If somebody heaves at a greenhouse gantry, a roller under the rail must keep its carriage down; this part carries that roller. Take as datum the midpoint between two tapped M10 holes, 60 mm apart on a level line, in the carriage's upright mounting face. The rail's underside is 135 mm below it, and the rail's side stands 10 mm from the mounting face. The roller is 90 mm across and 26 mm wide, sits on a pin with an M12 stud and runs 1.5 mm under the rail, its middle 17.5 mm from the mounting face on the rail's side. The carriage may float 8 mm sideways. The upward load is 500 N at most. Surroundings are wet; 40 a year.

This can be a flat plate, because the roller's pin points back under the rail. It lies on the mounting face, so the rail keeps its 10 mm of clearance and the 8 mm float is free.

I laser cut it from 8 mm S355 and powder coat it. A 90 × 30 mm head takes the two M10 bolts, and a 40 mm wide leg runs down to the roller's axis, 181.5 mm below. With the carriage floated sideways, the load can act at the roller's far edge, 34.5 mm from the plate's middle: 500 N × 34.5 mm over 293 mm³ beside the pin hole, plus the direct pull, gives 61 MPa.

The pin hole is an upright slot, 12.5 mm wide with 4 mm of travel. The fitter sets the 1.5 mm gap there, which takes up the scatter of the welded carriage. Corners are rounded by 8 mm.

The part in build123d (millimetres):

```python
"""Keeper plate. Carries an anti-lift roller under the rail's inner edge, and leaves the carriage 8 of side float each way."""

from build123d import *

X, Y, Z = Vector(1, 0, 0), Vector(0, 1, 0), Vector(0, 0, 1)
SIDES = (1, -1)  # right, left
CLEAR = {4: 4.5, 5: 5.5, 6: 6.6, 8: 9, 10: 11, 12: 13.5}  # ISO 273 medium
CLOSE = {8: 8.5, 12: 12.5}  # holes that locate
RAIL = (60, 100, 2)
RAIL_TOP = 1140
RAIL_UNDER = RAIL_TOP - RAIL[1]
PAD = (90, 30, 10)
PAD_HOLE = 30
PAD_Z = 1175
GUIDE_D = 90
GUIDE_T = 8
KEEPER_GAP = 1.5
LIFT_ROLLER_Z = RAIL_UNDER - GUIDE_D / 2 - KEEPER_GAP


def at(x=0, y=0, z=0, up=Z, along=None):
    """A place with its own z along up and its own x along along."""
    return Plane((x, y, z), x_dir=along or (Y if abs(up.X) > 0.99 else X), z_dir=up).location


def rod(d, length, *starts, way=Z, mode=Mode.ADD):
    with Locations(*[at(*start, up=way) for start in starts]):
        Cylinder(d / 2, length, align=(Align.CENTER, Align.CENTER, Align.MIN), mode=mode)


def bore(d, depth, *starts, way=Z):
    rod(d, depth, *starts, way=way, mode=Mode.SUBTRACT)


def prism(sketch, start, end, plane=Plane.XY, mode=Mode.ADD):
    extrude(plane.offset(start) * sketch, amount=end - start, dir=plane.z_dir, mode=mode)


def contour(corners, start, end, radius=0, plane=Plane.XY, mode=Mode.ADD):
    """A polygon with round corners; a corner's third number is a radius of its own."""
    with BuildSketch() as face:
        Polygon(*[corner[:2] for corner in corners], align=None)
        for x, y, r in [(*corner, radius)[:3] for corner in corners]:
            if r:
                fillet(face.vertices().sort_by_distance((x, y, 0))[0], r)
    prism(face.sketch, start, end, plane, mode)


def slots(width, travel, angle, centres, start, end, plane=Plane.XY, mode=Mode.SUBTRACT):
    with BuildSketch() as face:
        with Locations(*centres):
            SlotCenterToCenter(travel, width, rotation=angle)
    prism(face.sketch, start, end, plane, mode)


lift, half, rim = LIFT_ROLLER_Z - PAD_Z, PAD[0] / 2, 20
with BuildPart() as part:
    contour([(half, -15), (half, 15), (-half, 15), (-half, -15), (-rim, -40), (-rim, lift - rim), (rim, lift - rim), (rim, -40)], 0, GUIDE_T, 8, Plane.YZ)
    bore(CLEAR[10], GUIDE_T, *[(0, s * PAD_HOLE, 0) for s in SIDES], way=X)
    slots(CLOSE[12], 4, 90, [(0, lift)], 0, GUIDE_T, Plane.YZ)

result = part.part
```
